We need a shelf inside a drone's canopy that carries the flight electronics and, out in front, a 170 g camera and lamp mount. Datum: aircraft centre, nose toward -x, y sideways.

- Support: four M3 posts at (±62, ±24).
- Camera mount: four silicone dampers, hanging on a 32 x 28 mm pattern about (-137, 0). Its cables rise from its middle and turn aside under the shelf.
- Flight controller: four dampers on a 60 x 40 mm pattern about (-18, 0). Its cables drop from both sides to the level below.
- Satellite receiver: two M3 posts at (-92, ±14).
- Two small radios are taped on, near x = 41 and x = 63.

Every damper's neck buttons into a 6 mm hole in a 2 mm wall. At x = -108 the shelf passes an opening 41.6 mm wide. Hard landings reach about 8 g. Build rate: 60 a year.

The dampers settle the thickness at 2 mm, and all the fixings lie in one plane. So this is a flat laser-cut blank of 6061-T6, anodised.

The main part is 76 mm wide. Forward of the posts it narrows to a 40 mm tongue, which passes the opening with 0.8 mm a side and leaves 3 mm of metal outside the damper holes.

The mount hangs 75 mm ahead of the front posts. Its moment runs on toward the rear posts, and is hardest on the two 10 mm strips beside the flight controller's window: 1.67 N x 75 mm x 94/124 on 20 x 2 mm gives 7.1 MPa per g, or 57 MPa at 8 g. No stiffening flange is needed.

A window of 44 x 56 mm under the flight controller lets cables drop from both its sides, and leaves 10 mm strips along the edges. A 16 mm hole over the camera mount gives its harness room to sway where it bends under the deck.

The part in build123d (millimetres):

```python
"""Deck. Carries the avionics; its tongue reaches forward and carries the gimbal, the camera and lamp mount."""

from build123d import *

M3_CLEAR = 3.4
PLATE_T = 2
DECK_W = 76
DECK_REAR = 72
TONGUE_W = 40
DECK_POSTS = [(x, j * 24) for x in (-62, 62) for j in (-1, 1)]
DAMPER_HOLE = 6
CONTROLLER_X = -18
CONTROLLER_DAMPERS = (60, 40)
RECEIVER_X = -92
RECEIVER_POSTS = [(RECEIVER_X, j * 14) for j in (-1, 1)]
GIMBAL_X = -137
GIMBAL_DAMPERS, DAMPER_EDGE = (32, 28), 6.5


def corners(size, x=0):
    """The four corners of a rectangle whose middle lies at x."""
    return [(x + i * size[0] / 2, j * size[1] / 2) for i in (-1, 1) for j in (-1, 1)]


def whole(half):
    """An outline from its +y half."""
    return [(x, -y) for x, y in half] + half[::-1]


def flat(sketch, thickness):
    """A piece cut from sheet, lying on z = 0."""
    with BuildPart() as part:
        extrude(sketch.sketch, thickness, dir=(0, 0, 1))
    return part.part


tip = GIMBAL_X - GIMBAL_DAMPERS[0] / 2 - DAMPER_EDGE
with BuildSketch() as sketch:
    Polygon(*whole([(tip, TONGUE_W / 2), (-90, TONGUE_W / 2), (-62, DECK_W / 2), (DECK_REAR - 8, DECK_W / 2), (DECK_REAR, DECK_W / 2 - 8)]), align=None)
    fillet(sketch.vertices(), DAMPER_EDGE - 0.5)
    with Locations(*DECK_POSTS, *RECEIVER_POSTS):
        Circle(M3_CLEAR / 2, mode=Mode.SUBTRACT)
    with Locations(*corners(GIMBAL_DAMPERS, GIMBAL_X), *corners(CONTROLLER_DAMPERS, CONTROLLER_X)):
        Circle(DAMPER_HOLE / 2, mode=Mode.SUBTRACT)
    with Locations((CONTROLLER_X, 0)):
        RectangleRounded(44, 56, 8, mode=Mode.SUBTRACT)
    with Locations((GIMBAL_X, 0)):
        Circle(8, mode=Mode.SUBTRACT)

result = flat(sketch, PLATE_T)
```
